When a toaster's lever is down, an 18 mm holding magnet must grip something on the plastic slider above it, and let go at once when its current stops. Measure from the magnet's centre. The slider offers a flat seat 2 mm above the magnet's face, with an ST2.9 screw boss 14 mm away along the seat and 1.5 mm to one side. Just past the boss, 19 mm from the centre, a plastic toe comes down level with the magnet's face. It is 2.4 mm wide and starts 4.6 mm to the same side as the boss. In the other direction a moving steel frame begins at 12.5 mm, and a leg of it runs beside the magnet, 10.8 mm from the centre on the side away from the toe. Springs pull the slider up with about 11 N, and the magnet can hold 45 N on a flat steel face. The part is gripped and released 10,000 times in a kitchen's damp air. 200,000 are needed each year.

The magnet needs flat, soft steel over nearly its whole face, and a thin non-magnetic layer so that leftover magnetism doesn't hold on. Galvanised sheet gives both: the zinc is the gap, and it also stops rust. No separate shim is needed.

The part is a flat plate of 2 mm DX51D, which fills the height between seat and magnet. It is 17 mm wide and 30 mm long, and ends 9 mm past the magnet's centre, clear of the moving frame.

One 3.4 mm hole takes the screw. A straight far edge, 0.2 mm from the slider's toe, would keep the plate from turning one way only, as the whole toe lies to one side of the screw. Tightening the screw from below turns the plate the other way, and after about 6° it would meet the frame's leg, 2.3 mm from its side. So the far edge lies 2.2 mm further out, with a step 4.1 mm wide left out of the corner where the toe stands. The toe has steel 0.2 mm away on two sides, and stops the plate both ways. Tightening turns the plate about 2° before it meets the toe, or about 4° if the screw sits off centre in its hole, and both leave it clear of the leg. The pull bends it with 11 × 14 = 154 N·mm. Across the hole, 13.6 mm of steel remain, and the stress is only 17 MPa.

It is blanked and pierced in one stroke, which keeps it flat, and then tumbled to take off burrs that would hold the faces apart.

The part in FreeCAD (millimetres):

```python
"""Keeper. Its zinc coat is the gap that keeps the magnet from sticking when it is switched off.

X and Y run from the toaster's centre, with the magnet's centre at MAGNET_AT; Z runs up from the magnet's face.
"""

import FreeCAD as App
import Part
from FreeCAD import Vector

SCREW_CLEAR = 3.4
MAGNET_AT = (149.5, -22)
MAGNET_D = 18
KEEPER_T = 2
KEEPER_SCREW = (151, -36)
TOE_AT = (154.1, -41)  # the corner of the slider's toe nearest the screw
TOE_GAP = 0.2


def span(x0, x1, y0, y1, t):
    """A plate between limits, standing on the XY plane."""
    return Part.makeBox(x1 - x0, y1 - y0, t, Vector(x0, y0, 0))


keeper = span(
    MAGNET_AT[0] - MAGNET_D / 2 + 0.5,
    MAGNET_AT[0] + MAGNET_D / 2 - 0.5,
    KEEPER_SCREW[1] - 7,
    MAGNET_AT[1] + MAGNET_D / 2,
    KEEPER_T,
)
toe_step = span(  # its two sides bear on the toe, so that the plate can't turn either way
    TOE_AT[0] - TOE_GAP,
    MAGNET_AT[0] + MAGNET_D / 2,
    KEEPER_SCREW[1] - 8,
    TOE_AT[1] + TOE_GAP,
    KEEPER_T,
)
keeper = keeper.cut(toe_step)

# outer corners only: the same radius in the step's inner corner would meet the toe
inner_corner = Vector(TOE_AT[0] - TOE_GAP, TOE_AT[1] + TOE_GAP, KEEPER_T / 2)
outer_corners = [
    e
    for e in keeper.Edges
    if abs(e.CenterOfMass.z - KEEPER_T / 2) < 0.01
    and e.CenterOfMass.distanceToPoint(inner_corner) > 0.01
]
keeper = keeper.makeFillet(1, outer_corners)
keeper = keeper.cut(Part.makeCylinder(SCREW_CLEAR / 2, KEEPER_T, Vector(*KEEPER_SCREW, 0)))

result = keeper
Part.show(result)
```
